This piece ties the underside of a crane's hoist to its upright mount plate, and carries a stop bracket below. Datum: the mount plate's rear face and the centre line; distances run rearward.

The hoist's frame is a sheet-steel box 150 wide. Its flat floor begins 154 behind the face and runs on past 300. The mount plate is 230 wide, and its lower edge is 8 below that floor. The bracket's plate, 196 wide, lies underneath from 14 to 92. It has six M10 threads at 27, 52 and 77, 86 either side of centre, and its screws come from above. Two upright ribs, 6 thick and 167 high, stand on this piece 18 either side of centre; they are welded to the mount plate and to the hoist's front.

The hoist weighs about 48 kg, centred 230 behind the face, and its rope pulls up to 1.5 kN forward, 244 above the hoist's floor. When the arm hits its end stop, the bracket passes on an estimated 6.4 kN sideways, 30 below this piece. Indoors, painted; 200 a year.

A flat plate does the job: S235, 8 thick, laser-cut in one pass and welded. It needs the two ribs above it, which keep the hoist from tipping. Without them the rope's 372 N m, less 36 from the hoist's weight, would bend the 144 x 8 section at the front of the hoist's floor to 219 MPa, too near the yield of 235. The thickness fills the step between the hoist's floor and the mount plate's lower edge, so the underside is flush and the bracket lies flat.

The plate is 228 long. That carries it 74 mm under the hoist's floor for the side welds. There it is 144 wide, which leaves a 3 mm ledge on each side of the 150 box for a fillet.

The first 92 mm are 196 wide, as wide as the bracket, so that all six bolts have metal round them; the holes are 11 across with 6.5 mm to the edge. The bolts hold the stop's blow by friction: at 25 kN each and a friction of 0.15 they give 22 kN against 6.4.

The model, in build123d:

```python
"""Hoist foot."""

from build123d import *

CLEAR = {3: 3.4, 4: 4.5, 5: 5.5, 6: 6.6, 8: 9, 10: 11, 12: 13.5, 20: 22}
FOOT_T, FOOT_W, FOOT_TAIL_W, FOOT_L, FOOT_NOSE = 8, 196, 144, 228, 92
FOOT_BOLTS = [(x, y) for x in (-27, -52, -77) for y in (-86, 86)]

with BuildPart() as foot:
    with BuildSketch():
        Rectangle(FOOT_NOSE, FOOT_W, align=(Align.MAX, Align.CENTER))
        Rectangle(FOOT_L, FOOT_TAIL_W, align=(Align.MAX, Align.CENTER))
    extrude(amount=FOOT_T)
    with Locations(*FOOT_BOLTS):
        Hole(CLEAR[10] / 2)

result = foot.part
```
